This piece closes the front of a 20 mm cylinder bore and guides the rod. All depths are from the body's front face.

- Bore: 21 mm to 6.2 deep, a 30° cone to 20 mm, then 21 mm again from 11.4.
- Air: a 4.2 mm cross hole at 14 and the port at 27 must stay connected.
- Outside: a support plate bears on the cover at 4.0 deep; its nose, 11.9 mm across, enters 0.8 mm.
- Seals: O-ring 17.5 × 1.5; rod lip seal 8 × 12 × 3.
- Rod: 7.96 mm, ground stainless, up to 500 mm/s, thrust only.
- Stop: a 15 mm urethane ring on the rod lands on the cover at 24 deep, with up to 220 N.

Pressure is 0.7 MPa. Quantity: 6,000 a year.

The two depths, 4 and 24 mm, make the cover 20 mm long. I turn it from 6061-T6 bar and hard anodise it, so the rod runs on the coating and needs no separate bush. The bore is reamed to 8.03 mm; the coating takes about 0.03, which leaves 0.04 mm of play on the diameter. The bearing is 15.5 mm long, nearly twice the rod's diameter.

A 20.9 mm flange and a cone locate the cover in the mouth. The 19.9 mm spigot carries the O-ring groove, whose 17.6 mm root leaves 1.2 mm for the cord. Behind the spigot the cover necks down to 16 mm. That leaves a 2.5 mm ring of space in the widened bore, through which air passes from the port to the cross hole. The neck's end still gives the 15 mm stop ring a full face.

The 12 mm seal recess is 4.1 mm deep, for the 3 mm seal and the 0.8 mm nose.

The part in CadQuery (millimetres):

```python
"""Rod cover. z = 0 is its outer face, 4 mm deep in the body, and z runs on into the bore."""

import math
import cadquery as cq

STROKE = 30
OUT = 6  # how far the rod stands out from its retracted end as drawn
OVERRUN = 0.5  # the bumpers land this far beyond each end of the stroke
LEAD = 0.4  # lead-in chamfer
BORE = 20
SEAT_D = 21
RAMP_ANGLE = 30
RAMP = (SEAT_D - BORE) / 2 / math.tan(math.radians(RAMP_ANGLE))
RING_AT = 1.5
RING_T = 1
BUMPER_T = 3
PLATE_REAR = -(OUT + OVERRUN + BUMPER_T)
ROD_L = 58.5
COLLAR_T = 1.5
ROD_X = PLATE_REAR + COLLAR_T
CUSHION_T = 2
FLANGE_D = 20.9
SPIGOT_D = 19.9
O_ROOT = 17.6
O_GROOVE_W = 2
SUPPORT_T = 1.5
ROD_COVER_X = RING_AT + RING_T + SUPPORT_T
ROD_COVER_L = ROD_X + ROD_L - CUSHION_T - (STROKE - OUT + OVERRUN) - ROD_COVER_X
ROD_COVER_FLANGE, ROD_COVER_SPIGOT, ROD_COVER_NECK, ROD_COVER_O_AT, ROD_BEARING = 2, 7, 16, 3.5, 8.03
LIP_SEAL_D = 12
LIP_SEAL_ROOM = 4.1


def turned(outline):
    """A round piece, from the (diameter, z) corners of its half section."""
    points = [(d / 2, z) for d, z in outline]
    return cq.Workplane("XZ").polyline(points).close().revolve(360, (0, 0), (0, 1))


def groove(at, width, root, d):
    return [(d, at), (root, at), (root, at + width), (d, at + width)]


ROD_COVER_OUTLINE = [
    (FLANGE_D, 0), (FLANGE_D, ROD_COVER_FLANGE), (SPIGOT_D, ROD_COVER_FLANGE + RAMP), (SPIGOT_D, ROD_COVER_SPIGOT - LEAD), (SPIGOT_D - 2 * LEAD, ROD_COVER_SPIGOT),
    (ROD_COVER_NECK, ROD_COVER_SPIGOT), (ROD_COVER_NECK, ROD_COVER_L - LEAD), (ROD_COVER_NECK - 2 * LEAD, ROD_COVER_L),
]
SEAL_RECESS = [(LIP_SEAL_D + 0.6, 0), (LIP_SEAL_D, 0.5), (LIP_SEAL_D, LIP_SEAL_ROOM), (ROD_BEARING, LIP_SEAL_ROOM)]

bearing = turned([
    (0, 0), (ROD_BEARING, 0), (ROD_BEARING, ROD_COVER_L - LEAD),
    (ROD_BEARING + 2 * LEAD, ROD_COVER_L), (0, ROD_COVER_L),
])
cover = (
    turned([(0, 0), *ROD_COVER_OUTLINE, (0, ROD_COVER_L)])
    .cut(turned(groove(ROD_COVER_O_AT, O_GROOVE_W, O_ROOT, FLANGE_D)))
    .cut(turned([(0, 0), *SEAL_RECESS, (0, LIP_SEAL_ROOM)]))
    .cut(bearing)
)

result = cover
```
